- Outer side of a trailing arm that carries the left rear wheel of a ride-on carrier. An inner plate, with its outer face at 403 mm, forms the other side.
- Datum: arm pivot axis. Distances outward are from the vehicle's mid-plane.
- Pivot tube: 32 mm diameter, outer end at 437 mm.
- Strut axle: M8 screw, 84 mm behind and 5 mm below the pivot. Its end face is at 459 mm.
- Wheel axle: M8 screw, 192 mm behind and 93 mm below, end face also at 459 mm.
- The wheel is 204 mm in diameter, with its outer face at 457 mm.
- A 14 mm boss for a cover is welded on outside, 176 mm behind and 16 mm below.
- Wheel load: 1,400 N over a bump, shared equally by both sides of the arm. The strut reacts it, centred at 415.5 mm, and its line passes 69 mm from the pivot axis.
- Wet, salty roads. 200 a year.

The pivot tube ends 22 mm inboard of the axle ends, so one flat plate can't meet both. I joggle it outward by 28 mm between inner faces. This keeps the pivot short and still clears the wheel.

The plate is 6 mm S235, laser cut and bent at 40°. The joggle ends about 16 mm ahead of the wheel's rim, which leaves flat metal round the strut screw.

The arm is 48 mm deep there. Half the bump load gives 700 × 108 = 76 N m, and at the screw hole 76,000/2,130 is 36 MPa, well below 235. Twist from the joggle is still to be tested, but a sum already sets the plate's thickness. The strut pushes with 1,400 × 192/69 = 3,900 N, mostly on the inner plate; this side gets 12.5/56 of it, 870 N. So 700 × 192 − 870 × 69 = 74 N m goes on through the joggle to the pivot tube, and the 40° slope turns 74 × sin 40° = 48 N m of it into twist. In a 4 mm plate that would be 3 × 48,000/(48 × 4²) = 188 MPa in shear, and S235 yields at about 136. At 6 mm it is 83 MPa.

The front flat has its outer face flush with the tube's end, and the rear one has its inner face on the axle ends, so its outer face lies at 465 mm. To keep the cover where it is, I ask the designers of its fittings for a boss 9 mm long instead of 11, and a spacer of 8 mm instead of 10 under the head of the wheel axle's screw. The cover's M6 screw must be 10 mm long instead of 12, or it would bottom on this plate.

The 32.2 mm tube hole is laser cut. The two 8.5 mm axle holes are drilled after bending, because bend error would otherwise move them out of line with the inner plate. The rear end widens downward to reach the wheel axle. Powder coating follows welding.

The part in FreeCAD (millimetres):

```python
"""Arm outer plate left.

X runs forward from the front axle, Y down from the floor, and Z outward from 431 mm off the vehicle's mid-plane.
The arm pivot is at X -742, Y -195. The sizes below are for the right-hand plate, with Y up; it is mirrored at the end.
"""

import math
import FreeCAD as App
import Part
from FreeCAD import Vector

REAR_AXLE = (-934, 102)
ARM_PIVOT = (-742, 195)
STRUT_FOOT = (-826, 190)
ARM_OUTER_Y = (431, 459)
ARM_OUTER_T = 6  # at 4 the joggle would yield in twist
JOGGLE_X = -776
JOGGLE = 40


def outline(corners, height=0):
    """A level face within corners (x, y, radius)."""
    spots = [Vector(c[0], c[1], height) for c in corners]
    ends, arcs = [], []
    for k, (spot, corner) in enumerate(zip(spots, corners)):
        come = (spot - spots[k - 1]).normalize()
        go = (spots[(k + 1) % len(spots)] - spot).normalize()
        angle = come.getAngle(go)
        radius = corner[2] if len(corner) > 2 else 0
        run = radius * math.tan(angle / 2)
        ends.append((spot - come * run, spot + go * run))
        crest = spot + (go - come).normalize() * (radius / math.cos(angle / 2) - radius)
        arcs.append([Part.Arc(ends[-1][0], crest, ends[-1][1]).toShape()] if radius else [])
    edges = []
    for k, arc in enumerate(arcs):
        edges += arc
        edges.append(Part.LineSegment(ends[k][1], ends[(k + 1) % len(ends)][0]).toShape())
    return Part.Face(Part.Wire(edges))


def make_joggle(start, end, y0, y1, t, turn):
    """Both bends and the ramp between them; start and end are the bends' centres (x, z). The inside radius is one thickness."""

    def low(radius, angle):
        return Vector(start[0] - radius * math.sin(angle), y0, start[1] - radius * math.cos(angle))

    def high(radius, angle):
        return Vector(end[0] + radius * math.sin(angle), y0, end[1] + radius * math.cos(angle))

    edges = [
        Part.Arc(low(2 * t, 0), low(2 * t, turn / 2), low(2 * t, turn)),
        Part.LineSegment(low(2 * t, turn), high(t, turn)),
        Part.Arc(high(t, turn), high(t, turn / 2), high(t, 0)),
        Part.LineSegment(high(t, 0), high(2 * t, 0)),
        Part.Arc(high(2 * t, 0), high(2 * t, turn / 2), high(2 * t, turn)),
        Part.LineSegment(high(2 * t, turn), low(t, turn)),
        Part.Arc(low(t, turn), low(t, turn / 2), low(t, 0)),
        Part.LineSegment(low(t, 0), low(2 * t, 0)),
    ]
    profile = Part.Face(Part.Wire([e.toShape() for e in edges]))
    return profile.extrude(Vector(0, y1 - y0, 0))


def make_arm_outer_plate_right():
    """Joggled outward round the wheel."""
    t, (z0, z1) = ARM_OUTER_T, (171, 219)
    turn = math.radians(JOGGLE)
    rise = ARM_OUTER_Y[1] - ARM_OUTER_Y[0]
    run = (rise - 3 * t * (1 - math.cos(turn))) / math.sin(turn)
    x = JOGGLE_X - 3 * t * math.sin(turn) - run * math.cos(turn)

    front = outline([(JOGGLE_X, z0), (-718, z0, 20), (-718, z1, 20), (JOGGLE_X, z1)]).extrude(Vector(0, 0, t))
    joggle = make_joggle((JOGGLE_X, 2 * t), (x, rise - t), z0, z1, t, turn)
    rear = outline([(x, z0), (x, z1), (-930, z1, 30), (-962, 100, 20), (-930, 72, 20), (-850, z0, 20)], rise).extrude(Vector(0, 0, t))
    arm = front.multiFuse([joggle, rear]).removeSplitter()

    for d, spot, z in ((32.2, ARM_PIVOT, 0), (8.5, STRUT_FOOT, rise), (8.5, REAR_AXLE, rise)):
        arm = arm.cut(Part.makeCylinder(d / 2, t + 2, Vector(spot[0], spot[1], z - 1)))
    return arm


right_hand = make_arm_outer_plate_right()

result = right_hand.mirror(Vector(0, 0, 0), Vector(0, 1, 0))
Part.show(result)
```
